- Two of these, one from each side, close a harness across the breast and stop its shoulder pads from sliding outward.
- Datum: the wearer's middle plane, where a 25 mm side-release buckle closes. Its two strap bars lie 22.9 to either side; the buckle is 8 high.
- One half of the buckle has a plain bar, the other a ladder that sets the length.
- Shoulder pad: inner edge 89 from the middle, outer edge beyond 140. The strap is sewn on there.
- Load: light, a few tens of newtons as the wearer reaches.
- Different wearers share the harness.
- Sweat and washing.
- 200 a year, for both sides together.

The buckle fixes the width, so this is 25 mm webbing, 1.2 thick, laser-cut so that the ends don't fray.

From the bar the strap runs 89 outward and ends 112 from the middle. That puts 23 on the pad, nearly a square of webbing to sew through, which is ample for this load.

At the buckle it loops round the bar at a 2.8 inner radius, which keeps it within the buckle's 8 mm height, and lies back over itself with a 70 mm tail. On the ladder half the tail is the reserve that a broader wearer lets out. On the plain half it is sewn down. One blank, about 179 long, therefore serves both sides, and the sewing room can't mix up left and right.

The model, in build123d:

```python
"""Chest strap: x outward from the middle of the buckle's bar, which lies 22.9 from the wearer's middle; z away from the breast, from the strap's underside."""

import math
from build123d import *

LEAN = 57  # of the trunk, from upright


def way(degrees, y=0):
    """The direction in the side view that lies so many degrees above rearward."""
    return Vector(math.cos(math.radians(degrees)), y, math.sin(math.radians(degrees)))


def side_plane(origin, degrees):
    """A frame in the side view: its x lies so many degrees above rearward, its z a right angle further on."""
    return Plane(origin, x_dir=way(degrees), z_dir=way(degrees + 90)).location


def rod(d, z0, z1, at=(0, 0), place=Location()):
    """A cylinder that stands on (x, y) from z0 to z1."""
    return place * Solid.make_cylinder(d / 2, abs(z1 - z0), Plane((*at, min(z0, z1))))


def block(xs, ys, zs, place=Location()):
    """A box between the given pairs of coordinates."""
    return place * Solid.make_box(*(abs(b - a) for a, b in (xs, ys, zs)), Plane(tuple(min(p) for p in (xs, ys, zs))))


def prism(face, z0, z1, place=Location()):
    """A sketch in the xy plane, drawn out from z0 to z1."""
    return [place * Solid.extrude(Pos(0, 0, z0) * f, (0, 0, z1 - z0)) for f in face.faces()]


def polygon(points):
    return Face(Wire.make_polygon(points))


def neutral(radius, thick):
    return 0.38 if radius <= thick else 0.43 if radius <= 3 * thick else 0.5


def allowance(angle, radius, thick):
    return math.radians(abs(angle)) * (radius + neutral(radius, thick) * thick)


def unrolled(thick, legs, base=0):
    """Both ends and the bends (start, angle, radius, skew) of a strip. Its legs are (flat run, angle, inner radius, skew); leg number base begins at x = 0."""
    x, starts, bends = 0, [], []
    for run, *bend in legs:
        starts.append(x)
        x += run
        if bend:
            angle, radius, skew = (*bend, 0)[:3]
            bends.append((x, angle, radius, skew))
            x += allowance(angle, radius, thick) / math.cos(math.radians(skew))
    return -starts[base], x - starts[base], [(at - starts[base], *rest) for at, *rest in bends]


def legs_round(corners, thick):
    """The legs of a strip whose underside runs through (x, z) corners, each but the ends with its inner radius."""
    steps = [Vector(b[:2]) - Vector(a[:2]) for a, b in zip(corners, corners[1:])]
    turns = [math.degrees(math.atan2(a.cross(b).Z, a.dot(b))) for a, b in zip(steps, steps[1:])]
    backs = [0, *((c[2] + thick * (t > 0)) * math.tan(math.radians(abs(t) / 2)) for c, t in zip(corners[1:], turns)), 0]
    runs = [s.length - a - b for s, a, b in zip(steps, backs, backs[1:])]
    return [*((run, t, c[2]) for run, t, c in zip(runs, turns, corners[1:])), (runs[-1],)]


def curl(angle, radius, thick, share=1):
    """Where a bend that starts on the y axis has taken the strip, after that share of its angle."""
    axis = radius + thick if angle > 0 else -radius
    return Pos(0, 0, axis) * Rot(0, -angle * share, 0) * Pos(0, 0, -axis)


def flats(thick, bends):
    """Where each flat of a formed strip lies."""
    places = [Location()]
    for x, angle, radius, skew in bends:
        line = Pos(x, 0) * Rot(0, 0, skew)
        places.append(places[-1] * line * curl(angle, radius, thick) * Pos(-allowance(angle, radius, thick), 0) * line.inverse())
    still = places[sum(b[0] < 0 for b in bends)].inverse()
    return [still * p for p in places]


def formed(blank, thick, bends):
    """The flats and bends of a flat blank, formed."""
    rest, solids, places = blank, [], flats(thick, bends)
    for (x, angle, radius, skew), place in zip(bends, places):
        line, wide = Pos(x, 0) * Rot(0, 0, skew), allowance(angle, radius, thick)
        solids += prism(rest.cut(block((0, 2000), (-2000, 2000), (-1, 1), line)), 0, thick, place)
        rest = rest.cut(block((-2000, wide), (-2000, 2000), (-1, 1), line))
        shares = [(k / 10) ** 1.5 for k in range(11)]
        rims = (line.inverse() * blank).outer_wire().edges()
        spans = [sorted(p.Y for e in rims for p in e.find_intersection_points(Edge.make_line((wide * f, -2000), (wide * f, 2000)))) for f in shares]
        for k in range(0, len(spans[0]), 2):
            cuts = [place * line * curl(angle, radius, thick, f) * Wire.make_polygon([(0, y[k], 0), (0, y[k + 1], 0), (0, y[k + 1], thick), (0, y[k], thick)]) for f, y in zip(shares, spans)]
            if all(math.dist(y, spans[0]) < 1e-4 for y in spans):
                pivot = Axis((0, 0, radius + thick if angle > 0 else -radius), (0, -math.copysign(1, angle), 0))
                solids.append(Solid.revolve(Face(cuts[0]), abs(angle), pivot.located(place * line)))
            else:
                solids.append(Solid.make_loft(cuts))
    solids += prism(rest, 0, thick, places[-1])
    return solids[0].fuse(*solids[1:], tol=0.001)


def curve(points):
    """A smooth edge through the points; two give a straight one."""
    return Edge.make_spline([Vector(p) for p in points]) if len(points) > 2 else Edge.make_line(*points)


BELT_BOLT = (-36, 36)
BELT_Y = 170
STRAP_EYE = (-53, 170, 92)
STRAP_SLOPE = 19.5
TRUNK = side_plane((0, 0, 0), LEAN)  # x out of the back, z up the trunk
BELT_AT = Plane((BELT_BOLT[0], BELT_Y, BELT_BOLT[1]), x_dir=(1, 0, 0), z_dir=(0, -1, 0)).location
WEBBING, WEB = 25, 1.2
TWO_PLIES = 2 * WEB + 0.1  # a strap that hangs on a screw is doubled from its buckle back, box-stitched, and has an eyelet through both plies
TOP_EYELET, SEAT_EYELET = dict(bore=4.3, rim=11, sheet=0.3, roll=1.4), dict(bore=12.2, rim=23, sheet=0.4, roll=1.8)
BUCKLES = {25: dict(wide=31, high=8, long=49, socket=31, slot=3.5, bar=3.2, wall=1.4, ring=6), 50: dict(wide=57, high=10, long=78, socket=51, slot=4.6, bar=5, wall=1.8, ring=9)}
SEAT_WEBBING, LADDER = 38, dict(wide=44, long=32, bar=3.2)  # the seat strap, and its ladder locks, as high as a small buckle
BROAD, LINING, FACING = 50, 5, 3  # pads are spacer mesh under a stiff facing
PAD_THICK = LINING + FACING
LOOP_ANGLE, LOOP_TAIL, TAILS = 35, 7, {"shoulder": 20, "side": 130, "chest": 70, "waist": 10, "seat": 34, "holder": 44}


def loop(size, first=False, tail=LOOP_TAIL, gap=WEB + 0.1):
    """The legs of a loop round a buckle's bar; at the end of a strip they follow its last run. The tail lies gap above the strip."""
    r, back = BUCKLES[size]["high"] / 2 - WEB, math.radians(LOOP_ANGLE)
    slope = (r * (1 + math.cos(back)) - (2 + WEB) * (1 - math.cos(back)) - gap) / math.sin(back)
    return [(tail, -LOOP_ANGLE, 2), (slope, 180 + LOOP_ANGLE, r)] if first else [(180 + LOOP_ANGLE, r), (slope, -LOOP_ANGLE, 2), (LOOP_TAIL,)]


def looped(legs, size, start=True, end=True, tail=LOOP_TAIL):
    """The legs with a loop at either end; a run that ends in a loop ends under the bar's middle. A long tail at the start is there to set the length."""
    if end:
        turn, *rest = loop(size)
        legs = [*legs[:-1], (legs[-1][0], *turn), *rest]
    return [*(loop(size, True, tail) if start else []), *legs]


def loop_reach(r, slope, fold):
    """From the middle of a loop's bar to where its tail lies flat."""
    return (r + fold + WEB) * math.sin(math.radians(LOOP_ANGLE)) + slope * math.cos(math.radians(LOOP_ANGLE))


def tucked(legs, beyond=None):
    """A looped strip whose tail follows it round its first bend, and so far beyond."""
    (_, *fold), (slope, _, r), (run, angle, radius), (second, *_) = legs[:4]
    return [(beyond or second, -angle, radius + 2 * WEB + 0.1), (run - loop_reach(r, slope, fold[1]), *fold), *legs[1:]]


def folded(legs):
    """A strip that goes round a small buckle's bar, and lies back on itself all the way to its start."""
    *head, (run,) = legs
    turn, (slope, *fold), _ = loop(WEBBING, gap=TWO_PLIES - 2 * WEB)
    runs = [run - loop_reach(turn[1], slope, fold[1]), *(leg[0] for leg in head[::-1])]
    return [*head, (run, *turn), (slope, *fold), *((r, -angle, radius + TWO_PLIES - WEB) for r, (_, angle, radius) in zip(runs, head[::-1])), (runs[-1],)]


def doubled(legs):
    """The legs from one end to the middle of a strip, and their image."""
    runs = [leg[0] for leg in legs]
    return [*legs[:-1], *((run, *leg[1:]) for run, leg in zip([2 * runs[-1], *runs[-2::-1]], legs[-2::-1])), (runs[0],)]


def raised(legs, by):
    """The legs of a strip that lies round these, so much further out."""
    return [(run, bend[0], bend[1] + by) if bend else (run,) for run, *bend in legs]


def bars(size, dual=False):
    """From a buckle's joint to the middle of the socket's bar, and of the plug's. A dual buckle has a ladder lock in its socket too."""
    b = BUCKLES[size]
    return b["socket"] - b["bar"] / 2 + dual * (b["bar"] + b["slot"]), b["long"] - b["socket"] - b["bar"] / 2


SHOULDER_START = (-344, 258)
SHOULDER_CORNERS = [SHOULDER_START, (-430, 258, 60), (-500, 230, 42), (-500, 110, 150), (-484, -6, 14), (-402, -6)]
SHOULDER_OUTER = [(0, 20), (14, 40), (60, 62), (100, 99), (134, 123), (189, 130), (270, 146), (385, 151), (440, 151), (470, 148)]  # (along the pad, y)
SHOULDER_INNER = [(62, 0), (70, 20), (100, 41), (134, 62), (189, 76), (270, 82), (385, 100), (440, 113), (470, 124)]
TOP_RUNS = (WEBBING / 2, 24, 29)  # behind the screw, from there to the buckle, and on the pad
EYE_RUN, SIDE_FOLD, SIDE_LAP = 55, 14, 88
CHEST_HALF = 112
WAIST_HIGH, WAIST_MIDDLE, WAIST_Y = 72, 61, 157  # the band's height, its middle up the trunk, its inner face
WAIST_HALF = [(-97, 48), (-97, WAIST_Y, 70), (33, WAIST_Y, 20), (60, 108, 60)]  # (out of the back, y, radius)
WAIST_SEWN = 16  # each waist strap is sewn on only here, beside the pod, so that the belt's ends can overlap: it shuts at 740 to 1100 round
SPACER = dict(d=12, long=BELT_Y - WAIST_Y - LINING, flange=22, thick=1.2)  # the belts turn on it; its flange and the sunk screw lie under the lining
SEAT_THICK = 2.5
SEAT_WIDTHS = (22, 32)
SEAT_END, SEAT_Y = 26, BELT_Y - TWO_PLIES - 2 * SEAT_EYELET["sheet"] - 0.1  # a tab ends two of its hole's diameters past the bolt, and lies over the waist strap's end
SEAT_HALF = [(-SEAT_END, SEAT_Y), (30, SEAT_Y, 20), (90, 122, 40), (110, 66, 70), (110, 0)]  # under tab and strap: (behind the bolt, y, radius)
SEAT_KEEPER = dict(wide=8, foot=2.5, angle=75, run=6)  # a loop on each side of the seat belt holds the strap and its tail down
LADDER_RUN, LADDER_SPAN = 16, LADDER["long"] - LADDER["bar"]  # from the tab's bend to the ladder lock's first bar, and on to its last; each lock takes in or lets out 40
THIGH_HALF = 80
THIGH_ROUND = 55
THIGH_FRONT = [(92, THIGH_HALF, 25), (174, -27, 24), (112, -THIGH_HALF, 40)]  # (forward of the pad, outward, radius)
PAD_HIGH, PAD_WALL, PAD_WRAP, PAD_WING, CUSHION = 70, 3, 62, 6, 6
CUFF_WIDE, CUFF_THICK, CUFF_R, CUFF_FLAT = 60, 3, 27, 14
FASTENER = 1  # thickness of each side of a hook-and-loop fastener, which holds 7 N a cm2 in shear
CUFF_INNER, CUFF_FASTENER = CUFF_R - 0.9, dict(wide=50, hook=70, loop=120)  # the radius of the end that lies inside; both sides go so many degrees round it: 25 cm2 hold 175 N, where the cuff pulls 42
CORD_X, CORD_Y = -519, 135  # the cord hangs here
HOLDER_RUN = 58
HOLDER_LOOP = loop(BROAD, gap=TWO_PLIES - 2 * WEB)  # the tail lies back on the strap; a crossed box stitch 20 x 30 in bonded polyester Tex 70 goes through both plies and the shoulder pad
CUFF_MIDDLE, CUFF_RISE, GUSSET = (-522, CORD_Y, -303), 51.5, (56, 13)  # of the forearm; the gusset's reach round the cuff and toward the elbow
CUFF_AT = side_plane(CUFF_MIDDLE, CUFF_RISE) * Pos(0, 0, CUFF_R + CUFF_THICK)  # on its crown: x toward the elbow
HOOK_LONG, HOOK_WIRE, HOOK_TOP = 50, 5, -140
EYELET = dict(bore=8, rim=14, dome=1.6, sheet=0.25, roll=1.2)
EYELET_Z = HOOK_TOP - HOOK_LONG + HOOK_WIRE + 0.3 - EYELET["bore"] / 2  # it hangs in the hook
HANGER_THICK, HANGER_WIDTHS, HANGER_START, HANGER_R = 2, (30, 24), -26, 8  # the hanger is sewn over the cuff's crown and takes the cord's pull into it
TAB_RUNS = (12, 30)


def thigh_corners():
    """From the middle of the buckle's flat round the thigh and back to it; the ends are left short for the buckle."""
    (a, b, c), gap = THIGH_FRONT, sum(bars(BROAD)) / 2
    along = (Vector(a[:2]) - Vector(b[:2])).normalized()
    middle = (Vector(a[:2]) + Vector(b[:2])) / 2 + along * 3
    return [tuple(middle + along * gap)[:2], a, (0, THIGH_HALF, THIGH_ROUND), (0, -THIGH_HALF, THIGH_ROUND), c, b, tuple(middle - along * gap)[:2]]


def clockwise(corners, thick):
    """Legs for a strip that lies outside its corners."""
    legs = legs_round(corners, thick)
    return legs if legs[0][1] < 0 else legs_round([(x, -z, *r) for x, z, *r in corners], thick)


def whole(half):
    return [*half, *((x, -y, *r) for x, y, *r in half[::-1])]


def faced(name, wide, legs, base):
    """A lining, and the facing that lies round it."""
    return {f"{name} lining": (LINING, wide, legs, base), name: (FACING, wide, raised(legs, LINING), base)}


def hanger_legs():
    """Along the crown, and then plumb under the hook to a rim's width past the eyelet."""
    back, top = (CUFF_AT.inverse() * Pos(CORD_X + HANGER_THICK / 2, CORD_Y, EYELET_Z + z) for z in (0, EYELET["rim"]))
    knee = back.position.X - back.position.Z * math.tan(math.radians(CUFF_RISE))
    return legs_round([(HANGER_START, 0), (knee, 0, HANGER_R), (top.position.X, top.position.Z)], HANGER_THICK)


WAIST_LEGS, SEAT_LEGS = clockwise(whole(WAIST_HALF), LINING), clockwise(SEAT_HALF, WEB)
WAIST_GAP = WAIST_HALF[0][1] - sum(bars(BROAD, True)) / 2  # from a buckle's bar to the belt's end
SIDE_RUN = (STRAP_EYE[2] - SHOULDER_CORNERS[-1][1] + PAD_THICK - SIDE_FOLD) / math.sin(math.radians(STRAP_SLOPE)) - EYE_RUN - sum(bars(WEBBING))
STRIPS = {
    **faced("shoulder pad", None, clockwise([(-c[0], *c[1:]) for c in SHOULDER_CORNERS], LINING), 0),
    "top strap": (WEB, WEBBING, folded([(sum(TOP_RUNS[:2]),)]), 0),
    "shoulder strap": (WEB, WEBBING, looped([(TOP_RUNS[2],)], WEBBING, end=False, tail=TAILS["shoulder"]), 2),
    "hip strap": (WEB, WEBBING, [*loop(BROAD, True), *looped([(EYE_RUN,)], WEBBING, start=False)], 2),
    **{f"{name} side strap": (WEB, WEBBING, looped([(SIDE_RUN, -90, SIDE_FOLD, s * (STRAP_SLOPE - 90)), (SIDE_LAP,)], WEBBING, end=False, tail=TAILS["side"]), 2) for name, s in (("left", -1), ("right", 1))},
    "chest strap": (WEB, WEBBING, looped([(CHEST_HALF - sum(bars(WEBBING)) / 2,)], WEBBING, end=False, tail=TAILS["chest"]), 2),
    **faced("waist belt", WAIST_HIGH, WAIST_LEGS, 1),
    "waist strap": (WEB, BROAD, tucked(looped(raised([(WAIST_LEGS[0][0] + WAIST_GAP, *WAIST_LEGS[0][1:]), (WAIST_SEWN,)], PAD_THICK), BROAD, end=False), TAILS["waist"]), 3),
    "seat tab": (WEB, SEAT_WEBBING, folded([SEAT_LEGS[0], (LADDER_RUN,)]), 0),
    "seat strap": (WEB, SEAT_WEBBING, doubled(tucked(looped([(SEAT_LEGS[1][0] - LADDER_RUN - LADDER_SPAN, *SEAT_LEGS[1][1:]), *SEAT_LEGS[2:]], WEBBING, end=False), TAILS["seat"])), 3),
    "seat belt": (SEAT_THICK, None, doubled(raised([(SEAT_LEGS[1][0] - LADDER_RUN, *SEAT_LEGS[1][1:]), *SEAT_LEGS[2:]], -SEAT_THICK)), 0),
    "seat keeper": (WEB, SEAT_KEEPER["wide"], doubled([(SEAT_KEEPER["foot"], SEAT_KEEPER["angle"], WEB), (WEB + 0.1, -SEAT_KEEPER["angle"], WEB), (SEAT_WEBBING / 2,)]), 0),
    "holder strap": (WEB, WEBBING, [(HOLDER_RUN, *HOLDER_LOOP[0]), HOLDER_LOOP[1], (TAILS["holder"],)], 0),
    "thigh strap": (WEB, BROAD, tucked(looped(clockwise(thigh_corners(), WEB), BROAD)), 5),
    "thigh cushion": (CUSHION, PAD_HIGH - 4, [(PAD_WING, -PAD_WRAP, THIGH_ROUND - PAD_WALL - CUSHION), (2 * (THIGH_HALF - THIGH_ROUND), -PAD_WRAP, THIGH_ROUND - PAD_WALL - CUSHION), (PAD_WING,)], 1),
    "cuff": (CUFF_THICK, CUFF_WIDE, [(CUFF_FLAT + 2, -180, CUFF_INNER), (CUFF_FLAT, -180, CUFF_INNER + CUFF_THICK / 2 + FASTENER),
                                     (CUFF_FLAT, -CUFF_FASTENER["hook"], CUFF_INNER + CUFF_THICK + 2 * FASTENER), (4,)], 1),
    "cuff hanger": (HANGER_THICK, None, hanger_legs(), 0),
    "cuff tab": (HANGER_THICK, HANGER_WIDTHS[1], [(TAB_RUNS[0], CUFF_RISE, HANGER_R), (TAB_RUNS[1],)], 0),
}
WAIST_AT = TRUNK * Plane((WAIST_HALF[0][0] + WAIST_HALF[1][2], WAIST_Y, WAIST_MIDDLE), x_dir=(1, 0, 0), z_dir=(0, 1, 0)).location


def strip_bends(name):
    thick, _, legs, base = STRIPS[name]
    return unrolled(thick, legs, base)


def strip_blank(name):
    """A strip's flat outline, with its holes."""
    (thick, wide), (start, end, bends) = STRIPS[name][:2], strip_bends(name)
    image = lambda points: [(x, -y) for x, y in points]
    holes = []
    if name.startswith("shoulder pad"):
        under = strip_bends("shoulder pad lining")[2]
        gain = lambda x: sum(min(max((x - u[0]) / allowance(*u[1:3], LINING), 0), 1) * (allowance(*b[1:3], thick) - allowance(*u[1:3], LINING)) for u, b in zip(under, bends))
        outer, inner = ([(x + gain(x), y) for x, y in edge] for edge in (SHOULDER_OUTER, SHOULDER_INNER))
        tip = [outer[-1], (end, (outer[-1][1] + inner[-1][1]) / 2), inner[-1]]
        blank = Face(Wire([*(curve(e) for e in (outer, image(outer), [*image(inner[:0:-1]), *inner], [outer[0], *image(outer[:1])])), *(Edge.make_three_point_arc(*e) for e in (tip, image(tip)))]))
    elif name == "seat belt":
        (narrow, broad), long = SEAT_WIDTHS, end - start
        edge = [(0, narrow), (25, narrow), (110, broad - 2), (long / 2, broad), (long - 110, broad - 2), (long - 25, narrow), (long, narrow)]
        blank = Face(Wire([curve(edge), curve(image(edge)), *(curve([e, (e[0], -e[1])]) for e in (edge[0], edge[-1]))]))
    elif name == "cuff hanger":
        (broad, narrow), eye = (w / 2 for w in HANGER_WIDTHS), end - EYELET["rim"]
        edge = [(start, broad), (bends[0][0] + allowance(*bends[0][1:3], thick) + 1, broad), (eye - 30, narrow), (end - narrow, narrow)]
        blank = Face(Wire([*Wire.make_polygon([*image(edge[::-1]), *edge], close=False).edges(), Edge.make_three_point_arc(edge[-1], (end, 0), *image(edge[-1:]))]))
        holes = [(eye, 0, EYELET["bore"] + 2 * EYELET["sheet"])]
    elif name == "cuff":
        (reach, out), y = GUSSET, wide / 2
        left, right = (CUFF_FLAT / 2 - reach, -y), (CUFF_FLAT / 2 + reach, -y)
        gusset = Edge.make_spline([left, (CUFF_FLAT / 2, -y - out), right], [(1, 0)] * 2)
        blank = Face(Wire([gusset, *Wire.make_polygon([right, (end, -y), (end, y), (start, y), (start, -y), left], close=False).edges()]))
    else:
        blank = polygon([(start, -wide / 2), (end, -wide / 2), (end, wide / 2), (start, wide / 2)])
    if name.startswith("waist belt"):
        blank, bolt = blank.fillet_2d(15, blank.vertices()), (WAIST_AT.inverse() * BELT_AT).position
        holes = [(x, bolt.Y, 4 if name.endswith("lining") else SPACER["d"] + 0.2) for x in (bolt.X, start + end - bolt.X)]  # only the key goes through the lining
    if name in ("top strap", "seat tab"):
        past, eye = (TOP_RUNS[0], TOP_EYELET) if name == "top strap" else (SEAT_END, SEAT_EYELET)
        blank, holes = blank.fillet_2d(wide / 2 - 0.5, blank.vertices()), [(x, 0, eye["bore"] + 2 * eye["sheet"]) for x in (past, end - past)]
    if name == "cuff tab":
        blank = blank.fillet_2d(wide / 2 - 2, blank.vertices().group_by(Axis.X)[-1])
    return blank, holes


name = "chest strap"

thick, bends = STRIPS[name][0], strip_bends(name)[2]
(blank, holes), places = strip_blank(name), flats(thick, bends)
with BuildPart() as piece:
    add(formed(blank, thick, bends))
    for x, y, d in holes:
        add(rod(d, -0.05, thick + 0.05, (x, y), places[sum(b[0] < x for b in bends)]), mode=Mode.SUBTRACT)

result = piece.part
```
